- Stands at one end of a row of three battery packs in a combat robot. It stops the row from sliding sideways and carries one end of a bar that holds the packs down.
- Datum: the floor's upper face, at the row's middle; x along the row, y across it.
- The row ends at x = 159, with foam wanted between pack and block. The robot's side plate is at x = 182.
- The floor is 2.5 mm aluminium, with 5.5 mm holes at x = 174, y = ±17.
- The hold-down bar lies at z = 72, is 2 mm thick there and has the same holes.
- The screws are M5 x 12 up through the floor and M5 x 10 down through the bar.
- The packs weigh 5.1 kg together. A blow on the robot can reach 75 g sideways, a landing 10 g upward.
- Packs are changed between bouts.
- Two a year.

Sideways, the packs push with 5.1 x 75 x 9.81 = 3.8 kN. Nothing but the two blocks holds the bar, so a full blow can lean them both until this one's top meets the side plate, 3 mm away. From then on the block is held at both ends, by floor and side plate, and works as a short beam 72 mm long. A piece of 6061 flat bar, 50 x 10 mm, sees at most 3,800 x 72 / 4 / 833 mm³ = 82 MPa. Upward, a landing asks only 250 N of each block.

Ten millimetres also suits the space. Centred on the holes at x = 174, the block leaves 10 mm for foam toward the pack and 3 mm to the side plate.

At 72 mm long, the block reaches from the floor to the bar and takes the screws' pull, so the bar can be screwed down hard without crushing the packs. Two M5 threads in each end meet the holes in floor and bar. They are 11 mm deep in 13 mm drillings, and the screws never bottom. Both ends are alike, so the block can't be fitted upside down. It is sawn to length, drilled and tapped.

CAD program (CadQuery, mm):

```python
"""Pack block. The origin is the middle of its foot, which stands on the floor at x = 174."""

import cadquery as cq

PACK = (106, 132, 52)
PAD_GAP = 10
BLOCK = (10, 50, PACK[2] + 2 * PAD_GAP)
BLOCK_HOLES = (-17, 17)
BLOCK_TAPPED = 11
BLOCK_DRILLED = 13

block = cq.Workplane("XY").box(*BLOCK, centered=(True, True, False))
for end in ("<Z", ">Z"):
    block = (
        block.faces(end)
        .workplane(origin=(0, 0, 0))
        .pushPoints([(0, y) for y in BLOCK_HOLES])
        .cboreHole(4.2, 5, BLOCK_TAPPED, BLOCK_DRILLED)
    )

result = block
```
